- Ties a sliding carrier to its toothed belt, and strikes the end stops. 150 a year.
- Datum: carrier's underside at mid-length; x along the travel, y sideways, z up. Travel ±75 from the middle.
- Carrier: flat face at y 24, M3 threads at x ±6, z -1.
- Belt: 4 wide, 2 mm pitch, z -17.25 to -13.25; back at y 29.3, teeth inward to y 27.95.
- A fixed tray lies between: outer wall at y 27.5, z -12 to -4.
- Stops on the tray: faces 85 from mid-travel, y 27.5 to 32.4, z -12 to -4.
- Pulleys 84 from mid-travel, flanges 12 mm across.
- Pillars from y 34 outward; a deck at z 3.5.
- Belt pull 6 N; up to 10 N against a stop, pushed by hand.
- The belt is endless and must go in without cutting.

The belt runs below and outside the tray, so the clamp has to reach over the tray's wall and down. That hook, with fine ribs in its jaw, is awkward to mill, and the forces are small. Powder-printed nylon makes it in one piece without tooling.

An arm 20 mm long is screwed to the carrier with two countersunk M3 screws. A leg 3 mm thick drops from it, 1.9 mm outside the tray. Being 20 mm long as well, the leg meets the stops just at the ends of the travel.

The jaw below is only 5 mm long, so that it ends 77.5 mm from mid-travel and stays clear of the pulleys' flanges, which begin at 78. It opens upward, and the endless belt is laid in. The slot is 1.5 mm wide for a belt about 1.4 mm thick. Three 0.7 mm ribs at 2 mm pitch stand between its teeth and take the pull.

CAD program (FreeCAD, mm):

```python
"""Belt clamp."""

import FreeCAD as App
import Part
from FreeCAD import Vector

SLOT_Y = 21
M3_CLEAR = 3.4
M3_CSK = 6.8
PRINT_T = 2
GUIDE_H = 10
STAGE_TOP = 83
TRAY_T = 2
RAIL_Z = STAGE_TOP + TRAY_T
CARRIER_Z = RAIL_Z + GUIDE_H
CARRIER_L = 20
KEEL = 3.5
NECK_W = 6
NECK_PITCH = 12
NECK_OUT = SLOT_Y + NECK_W / 2
BELT_PITCH = 2
BELT_W = 4
PULLEY_Z = 77
PULLEY_H = 5.5
BELT_Z = PULLEY_Z + PULLEY_H / 2
CLAMP_IN = 29.4
CLAMP_OUT = 32.4
CLAMP_TOP = 3
CLAMP_HOLE_Z = -1
JAW_L, JAW_SLOT, JAW_LIP, JAW_RIB = 5, 1.5, 1.2, 0.7


def prism(points, length):
    """Extrude a (y, z) profile along x, centred on x = 0."""
    pts = [Vector(-length / 2, y, z) for y, z in points]
    return Part.Face(Part.makePolygon(pts + pts[:1])).extrude(Vector(length, 0, 0))


shoulder, belt, slot = STAGE_TOP + 0.5 - CARRIER_Z, BELT_Z - BELT_W / 2 - CARRIER_Z, CLAMP_IN - JAW_SLOT

body = prism([(NECK_OUT, -KEEL), (CLAMP_IN, -KEEL), (CLAMP_IN, shoulder), (CLAMP_OUT, shoulder),
              (CLAMP_OUT, CLAMP_TOP), (NECK_OUT, CLAMP_TOP)], CARRIER_L)
jaw = prism([(slot - JAW_LIP, belt - PRINT_T), (CLAMP_OUT, belt - PRINT_T), (CLAMP_OUT, shoulder),
             (CLAMP_IN, shoulder), (CLAMP_IN, belt), (slot, belt),
             (slot, belt + BELT_W), (slot - JAW_LIP, belt + BELT_W)], JAW_L)
ribs = [Part.makeBox(JAW_RIB, JAW_RIB, BELT_W, Vector(x - JAW_RIB / 2, slot, belt))
        for x in (-BELT_PITCH, 0, BELT_PITCH)]
clamp = body.fuse(jaw).multiFuse(ribs).removeSplitter()

for x in (-NECK_PITCH / 2, NECK_PITCH / 2):
    top = Vector(x, CLAMP_OUT, CLAMP_HOLE_Z)
    inward = Vector(0, -1, 0)
    clamp = clamp.cut(Part.makeCylinder(M3_CLEAR / 2, CLAMP_OUT - NECK_OUT + 1, top, inward))
    clamp = clamp.cut(Part.makeCone(M3_CSK / 2, 0, M3_CSK / 2, top, inward))

result = clamp
Part.show(result)
```
